This plate closes the top of a small research robot and carries two radio masts. Users want to see the computer beneath it.

Datum: plate centre, x right as seen from the front, y to the rear.
- Rests on four M3 columns at (±64.5, −84.5) and (±45, 96.5) mm; they stand on an aluminium deck
- Mast feet are 40 mm discs centred at (±95, −11) mm, clamped from both sides by two M3 screws each: (85, −21), (105, −1), (−105, −21), (−85, −1)
- Tracking balls on stick-on bases up to 22 mm across at (82, 58), (80, −65) and (−83, −63) mm
- A heat sink ends 5 mm under the plate
- Loads: a hand pressing 50 N on the middle; a 20 N knock on a mast, 171 mm above the plate
- Room temperature, dry; 10 needed a year

The view of the computer asks for a clear sheet, and cast acrylic laser-cuts with a clear edge. So the plate is a flat disc with holes.

The mast discs reach 115.6 mm from the centre, so I make the plate 236 mm across; that also holds the tracking balls' bases.

At 4 mm thick, 50 N between the front and rear columns gives about 2,250 N mm. Over 236 x 4²/6 = 629 mm³ that averages 3.6 MPa, with more right under the hand. The mast knock is the harder case, because it pries at two small holes. The clamping discs spread it, and it should be tested.

Acrylic grows more with heat than the aluminium deck below. The screw holes are therefore 3.6 mm, which gives each M3 screw 0.3 mm all round. I add eight spare holes of that size and two of 7 mm near the rear.

The part in build123d (millimetres):

```python
"""Top plate."""

from build123d import *

UP = (Align.CENTER, Align.CENTER, Align.MIN)
SIDES = (-1, 1)
M3_LOOSE = 3.6
DECK_T = 3
PLATE_R, PLATE_T = 118, 4
COLUMN_L = 40
COLUMNS = [(s * x, y) for x, y in ((64.5, -84.5), (45, 96.5)) for s in SIDES]
LOWER_Z = 52
LOWER_TOP = LOWER_Z + DECK_T
UPPER_Z = LOWER_TOP + COLUMN_L
UPPER_TOP = UPPER_Z + DECK_T
PLATE_Z = UPPER_TOP + COLUMN_L
PLATE_TOP = PLATE_Z + PLATE_T
PLATE_SPARES = [(s * x, y) for x, y in ((43, -97), (43, -58), (44, 66), (63, 82)) for s in SIDES]
PLATE_PORTS, PLATE_PORT_D = [(s * 31, 94) for s in SIDES], 7
RADIO_OFFSET, MAST_Y = 95, -8
RISER_T = 4
FOOT_GRID = 10
FOOT_MIDDLE = -3
FOOT_BOLTS = [(s * FOOT_GRID, FOOT_MIDDLE + s * FOOT_GRID) for s in SIDES]


def flat(place, points):
    """Points of a placed piece, seen from above."""
    return [tuple((place * Pos(*point)).position)[:2] for point in points]


MASTS = [Pos(s * RADIO_OFFSET, MAST_Y, PLATE_TOP + RISER_T) for s in SIDES]
MAST_HOLES = [hole for mast in MASTS for hole in flat(mast, FOOT_BOLTS)]

with BuildPart() as plate:
    Cylinder(PLATE_R, PLATE_T, align=UP)
    with Locations(COLUMNS + MAST_HOLES + PLATE_SPARES):
        Hole(M3_LOOSE / 2)  # acrylic grows more than the decks
    with Locations(PLATE_PORTS):
        Hole(PLATE_PORT_D / 2)

result = plate.part
```
